- Anchors the fixed end of an electric push rod to a welded steel frame; a sweeper has three such rods.
- Datum: the axis of the rod's 6 mm pin.
- The frame's flat face lies 24 mm from the axis, on a 30 mm square tube.
- The rod's end is a fork, rounded to 10 mm radius about the pin. Its slot is 6.8 mm wide and 13 mm deep beyond the pin.
- The rod swings up to 8 degrees about the pin.
- It pushes or pulls with 500 N, and 750 N at its peak.
- Splashed with water and grit.
- 600 a year.

The fork's slot settles the thickness: 6 mm plate leaves 0.4 mm on each side for paint and a slightly crooked weld. Beyond the pin the lug ends at 10 mm, 3 mm short of the slot's bottom, with 8 mm corner radii that let the rod swing.

Toward the frame it widens to 24 mm for a longer weld. The 24 mm rise keeps the fork's rounded end 14 mm off the tube.

Strength is no issue. At 750 N the pin bears with 750 / (6 × 6) = 21 MPa, and the section beside the hole sees about 9 MPa. S235 is enough and welds to the frame.

The hole is 6.3 mm, loose enough for a 6 mm pin to go in after coating, so the laser cuts it with the outline and no drilling follows.

The part in build123d (millimetres):

```python
"""Rod lug."""

from build123d import *

PIN_HOLE = 6.3
FAR = 1500  # a cut that runs right through
LUG_T, LUG_W, LUG_RISE = 6, 24, 24
DOWN = (Align.CENTER, Align.CENTER, Align.MAX)


def rounded(corners):
    """An outline through corners (u, v, radius)."""
    points = [c[:2] for c in corners]
    clockwise = sum(a[0] * b[1] - a[1] * b[0] for a, b in zip(points, points[1:] + points[:1])) < 0
    with BuildSketch() as outline:
        Polygon(*(points[::-1] if clockwise else points), align=None)
        for u, v, *radius in corners:
            if radius and radius[0]:
                fillet(outline.vertices().sort_by_distance((u, v, 0))[0], radius[0])
    return outline.sketch


def drill(places, diameter, depth=None):
    """Holes in the piece that is being built: down from each place, or right through."""
    with Locations(*places):
        Cylinder(diameter / 2, depth or FAR, align=DOWN if depth else Align.CENTER, mode=Mode.SUBTRACT)


with BuildPart() as lug:
    with BuildSketch():
        add(rounded([(-LUG_W / 2, -LUG_RISE), (LUG_W / 2, -LUG_RISE), (9, 10, 8), (-9, 10, 8)]))
    extrude(amount=LUG_T / 2, both=True)
    drill([(0, 0)], PIN_HOLE)

result = lug.part
```
